Owners balance our pool cleaner with a small weight that they clip on at one of five places, on average 47.5 mm apart along the body, which leans at 45° as it works. Each step should shift the balance by about 0.04 N m under water. This part is the metal inside that weight.

It will be enclosed in a plastic clip, 50 mm wide across the body and 19.5 mm long along it. In that clip it has the space from 39 to 67 mm below the body's axis, less some 2 mm of plastic on every side. While the plastic is moulded, two pins from each half of the mould hold the metal. They run along the body, 35 mm apart, 51.3 mm below the axis and evenly to either side of it. Each is 4.5 mm in diameter through the plastic, with a 3.3 mm tip that enters the metal. Their holes stay open, so chlorinated water gets in, and bathers share that water. The only load is its own weight. Yearly need: 20,000.

As the body leans at 45°, a step of 47.5 mm moves the weight 34 mm sideways. A shift of 0.04 N m over that lever asks for about 1.2 N in water. In stainless steel that is 17 cm³, or 138 g dry. I choose 316 because the pin holes let pool water reach it, and lead is ruled out.

A plain block of 45 × 20 × 15 mm fits inside the clip with plastic all round, but it has only 13 cm³, or 106 g. That is 0.9 N in water, so a step shifts the balance by 0.03 N m, a quarter too little. To meet the brief, the block must become 26 mm high. The clip's belly rises toward its sides and has no room for that, so the clip must become 6 mm deeper, with the mould's pins 3 mm lower. Nothing asks for a finer shape, since the moulding hides it. So it is sawn from flat bar, with no tool to pay for.

Two through holes of 3.5 mm, 35 mm apart, take the tips of the mould's pins with 0.2 mm of play, and the pins' shoulders bear on the metal round them. They run through the 15 mm thickness at mid-height, so the block can go in either way up. The plastic closes round all six faces and holds it.

CAD program (FreeCAD, mm):

```python
"""Trim weight bar. ."""

import FreeCAD as App
import Part
from FreeCAD import Vector

SIDES = (-1, 1)
TRIM_W = 19.5
TRIM_BAR, TRIM_BAR_Z = (15, 45, 20), -51.3
TRIM_HOLE_PITCH = 35
TRIM_BAR_HOLE_D = 3.5


def trim_holes(diameter):
    return [Part.makeCylinder(diameter / 2, 2 * TRIM_W, Vector(-TRIM_W, side * TRIM_HOLE_PITCH / 2, TRIM_BAR_Z), Vector(1, 0, 0)) for side in SIDES]


length, width, height = TRIM_BAR
bar = Part.makeBox(length, width, height, Vector(-length / 2, -width / 2, TRIM_BAR_Z - height / 2))

result = bar.cut(trim_holes(TRIM_BAR_HOLE_D))
Part.show(result)
```
